The flooded nose of our underwater glider is front-heavy and needs at least 150 g of lift in sea water, down to 200 m. Fill whatever space is left round its contents. Distances run aft from the nose's tip; x is across and y up from its axis.

The inside of the nose is half an ellipse, 35 mm in radius at 170 and 168 mm long, solid ahead of 24. The end cap starts at 161.

A sensor lies on the axis: 16 mm across up to 45, then weights 24 mm across to 69 and a nut to 74. An oil bladder, 6 mm below the axis, lies between 82 and 161 and swells to 71 mL plus its rubber. A cable connector up to 16.2 mm across, at (-11, 20), reaches forward to 143. Vent holes of 5 mm pierce the nose top and bottom at 100 and 150 and must stay open. Twenty a year; it goes in from the open end.

Rigid closed-cell foam rated for 300 m gives lift without a sealed shell. At 200 kg/m³ the cup's 0.2 L lifts about 0.2 × (1,025 − 200) = 165 g. For 20 a year it is bored from its wide end and then turned to the nose's curve, 0.2 mm smaller all round for glue. The last 20 mm stay cylindrical.

The inside steps with the contents: 16.5 mm round the sensor, 25 mm round the weights from 44 on, then a cone from 32 to 50 mm between 80 and 98. The 50 mm room behind it holds 120 mL, so the full bladder fits although it hangs 6 mm low.

An 18 mm notch, 20 deep, clears the cable plug and leaves over 2 mm of foam outside it. Two 5 mm holes run right through in line with the nose's vents, so air can leave at the top. The cup ends at 160, 1 mm short of the cap.

CAD program (CadQuery, mm):

```python
"""Nose float. A cup of rigid closed-cell foam rated for 300 m: it lifts the front-heavy nose.

z = 0 is the nose's open end, 170 behind its tip, and z points aft: the cup lies between z = -145.8 and -10.
"""

import math
import cadquery as cq


def mirrored(u, v):
    return [(-u, v), (u, v)]


HULL_R = 37.5
NOSE_L, NOSE_WALL = 170, 2
NOSE_VENTS, VENT_D = (100, 150), 5  # the nose floods from below and vents on top
TIP_L, SENSOR_X = 24, 1  # the window lies in the nose's solid tip and looks ahead into open water
SENSOR_WINDOW = (10, 6)
SENSOR_BODY = (16, 38)
STEM_X = SENSOR_X + SENSOR_WINDOW[1] + SENSOR_BODY[1]
FLOAT_END, FLOAT_GRIP, FLOAT_PLAY = 160, 20, 0.2
FLOAT_NOTCH = (18, 20)  # room for the sensor's plug: diameter and depth
FLOAT_BORES, FLOAT_ROOM = (16.5, 25), ((32, 80), (50, 98))  # round sensor and rings; diameter and x of the cone that leaves the full bladder room
NOSE_SPIGOT_R = 34.9
SENSOR_PORT, ANODE_AT = mirrored(11, 20)  # the first is the cable connector's place; the second is not used here


def turn(profile):
    """Revolves a list of (radius, z) about the piece's z axis."""
    return cq.Workplane("XZ").polyline(profile).close().revolve(360, (0, 0, 0), (0, 1, 0))


FLOAT_AXES = (NOSE_SPIGOT_R + 0.1 - FLOAT_PLAY, NOSE_L - NOSE_WALL - FLOAT_PLAY)
FLOAT_FRONT, FLOAT_BACK = TIP_L + FLOAT_PLAY - NOSE_L, FLOAT_END - NOSE_L
FLOAT_STEP = STEM_X - 1 - NOSE_L
FLOAT_CONE = [(d / 2, x - NOSE_L) for d, x in FLOAT_ROOM]


def float_radius(z):
    return FLOAT_AXES[0] * math.sqrt(1 - (z / FLOAT_AXES[1]) ** 2)


grip_r = float_radius(FLOAT_BACK - FLOAT_GRIP)
profile = (
    cq.Sketch()
    .ellipse(*FLOAT_AXES)
    .push([(grip_r / 2, (FLOAT_FRONT + FLOAT_BACK) / 2)])
    .rect(grip_r, FLOAT_BACK - FLOAT_FRONT, mode="i")
)
cup = cq.Workplane("XZ").placeSketch(profile).revolve(360, (0, 0, 0), (0, 1, 0))

sensor_r, ring_r = (d / 2 for d in FLOAT_BORES)
cup = cup.cut(
    turn(
        [
            (0, FLOAT_FRONT),
            (sensor_r, FLOAT_FRONT),
            (sensor_r, FLOAT_STEP),
            (ring_r, FLOAT_STEP),
            (ring_r, FLOAT_CONE[0][1]),
            *FLOAT_CONE,
            (FLOAT_CONE[1][0], 0),
            (0, 0),
        ]
    )
)

notch_d, notch_depth = FLOAT_NOTCH
notch = (
    cq.Workplane("XY", origin=(0, 0, FLOAT_BACK))
    .pushPoints([SENSOR_PORT])
    .circle(notch_d / 2)
    .extrude(-notch_depth)
)
vents = (
    cq.Workplane("XZ")
    .pushPoints([(0, x - NOSE_L) for x in NOSE_VENTS])
    .circle(VENT_D / 2)
    .extrude(HULL_R, both=True)
)

result = cup.cut(notch).cut(vents)
```
